A swivel joint turns on two tapered roller bearings, mounted back to back on a shaft. A ring between their inner rings sets the preload.

- Shaft: 25 mm.
- Inner rings: facing ends 30 mm across outside, nominally 9 mm apart.
- Bore round the joint: 41 mm between the bearings.
- A locknut tightened to 60 N m clamps the stack with about 12 kN.
- Preload: 0.02 mm, whatever the tolerances of the individual bearings.
- Grease leaves the shaft by one 3 mm radial hole midway between the bearings. It must reach the space outside the ring, however the ring happens to be turned.
- The rollers and cages must run free.
- 720 a year.

Bearing tolerances are many times the preload, so a fixed length won't do. The widths of two bearings can ask for about 0.6 mm more than the nominal 9 mm, and grinding only shortens a ring. Each ring is therefore turned from C45 tube to 10 mm, and its end faces are ground to suit its own pair of bearings. Both ends lose the same, so that the groove stays midway, and the end edges are chamfered after grinding.

The bore is 25.2 mm, to slide over the shaft. The outside is 29.5 mm, just inside the 30 mm ends of the inner rings, so it stays clear of the rollers.

A 3 mm wide groove inside collects grease from the shaft at any angle, and a single 2 mm hole lets it out. The groove leaves the weakest section, about 108 mm². At 12 kN that carries 111 MPa, which C45 bears easily. The edges have 0.3 mm chamfers, small enough to keep most of the thin end faces.

CAD program (CadQuery, mm):

```python
"""Cone spacer. Ground to suit its pair of bearings, for 0.02 of preload with the locknut at 60 N m."""

import cadquery as cq

SWIVEL_SEATS = (-18, -9)
SPACER, SPACER_GROOVE = (25.2, 29.5), 27
GREASE_WAY_D = 3

SPACER_L = SWIVEL_SEATS[1] - SWIVEL_SEATS[0]

spacer_way = (
    cq.Workplane("XY", origin=(0, 0, (SPACER_L - GREASE_WAY_D) / 2))
    .circle(SPACER_GROOVE / 2)
    .extrude(GREASE_WAY_D)
)
spacer_hole = (
    cq.Workplane("YZ", origin=(0, 0, SPACER_L / 2))
    .circle((GREASE_WAY_D - 1) / 2)
    .extrude(SPACER[1])
)

result = (
    cq.Workplane("XY")
    .circle(SPACER[1] / 2)
    .circle(SPACER[0] / 2)
    .extrude(SPACER_L)
    .edges("%CIRCLE")
    .chamfer(0.3)
    .cut(spacer_way)
    .cut(spacer_hole)
)
```
